The hull of a small tracked robot needs a cover that also forms the platform for a removable module weighing 100 kg when full. Measured from the hull's middle and from the floor, the cover rests on two steel rails, 126 to 165 mm out on each side, with their tops 296.5 mm up; a foam gasket lies inside them. Four M8 module bolts come up through it at ±150 across and ±400 along, and four M6 screws hold it at ±135 and ±200. The end walls' outer faces are at ±432.5, and the front wall reaches ±226 across and 295 up. On the front one sits a light bar 176 mm wide, its top 294 up; on the rear one are switches and a plug, within 80 mm of the middle and up to 288. The tracks run beneath the cover's sides, up to 270. Expect mud and spray. Sixty a year.

The module's bolts clamp this cover between module and rails, so it is squeezed rather than bent, and thin sheet will do. In 1.5 mm 5052 aluminium it weighs about 1.8 kg; steel would be 5.2.

It is laser-cut to finish at 458 × 886 mm, which covers both end walls, and its edges are folded down 20 mm. That stiffens the sheet and sheds water outside the hull. The edge ends 278 mm up and so clears the tracks by 8 mm.

At both ends the fold is left out for 90 mm either side of the middle. There the light bar and the rear switches stand higher than the edge, and the cover lifts straight off with no lead on it. The corners stay open, which saves welding. Holes are 9 mm for the M8 bolts and 6.6 for the M6 screws.

The part in CadQuery (millimetres):

```python
"""Deck. The edge is left open over the light bar and over the rear panel, so the deck lifts off with no lead on it."""

import cadquery as cq

SIDES = (1, -1)
THIN = 1.5
CLEAR = {3: 3.4, 4: 4.5, 5: 5.5, 6: 6.6, 8: 9, 10: 11, 12: 13}  # clearance holes, ISO 273
DECK_X, DECK_Y, DECK_Z, DECK_EDGE = 229, 443, 298, 20
DECK_SCREWS = [(s * 135, y) for s in SIDES for y in (-200, 200)]
MODULE_X, MODULE_YS = 150, (-400, 400)  # four M8 bolts, put in from below
MODULE_BOLTS = [(s * MODULE_X, y) for s in SIDES for y in MODULE_YS]
BAR_L = 176


def channel(w, length, t):
    """A sheet w wide with both long edges bent down, running along y; the bends have an inside radius of t."""
    base = cq.Workplane("XY", origin=(0, 0, DECK_Z - DECK_EDGE))
    outer = base.box(w, length, DECK_EDGE, centered=(True, True, False)).edges("|Y and >Z").fillet(2 * t)
    inner = base.box(w - 2 * t, length, DECK_EDGE - t, centered=(True, True, False)).edges("|Y and >Z").fillet(t)
    return outer.cut(inner)


t, notch = THIN, BAR_L / 2 + 2
back = 2 * t  # from the outside corner of a bend to where its flat begins

sides = channel(2 * DECK_X, 2 * (DECK_Y - back), t)
ends = channel(2 * DECK_Y, 2 * (DECK_X - back), t).rotate((0, 0, 0), (0, 0, 1), 90)

deck = (
    sides.union(ends)
    .copyWorkplane(cq.Workplane("XY", origin=(0, 0, DECK_Z)))
    .pushPoints([(0, s * (DECK_Y - back / 2)) for s in SIDES])
    .rect(2 * notch, back)
    .cutThruAll()
    .pushPoints(MODULE_BOLTS)
    .hole(CLEAR[8])
    .pushPoints(DECK_SCREWS)
    .hole(CLEAR[6])
)

result = deck
```
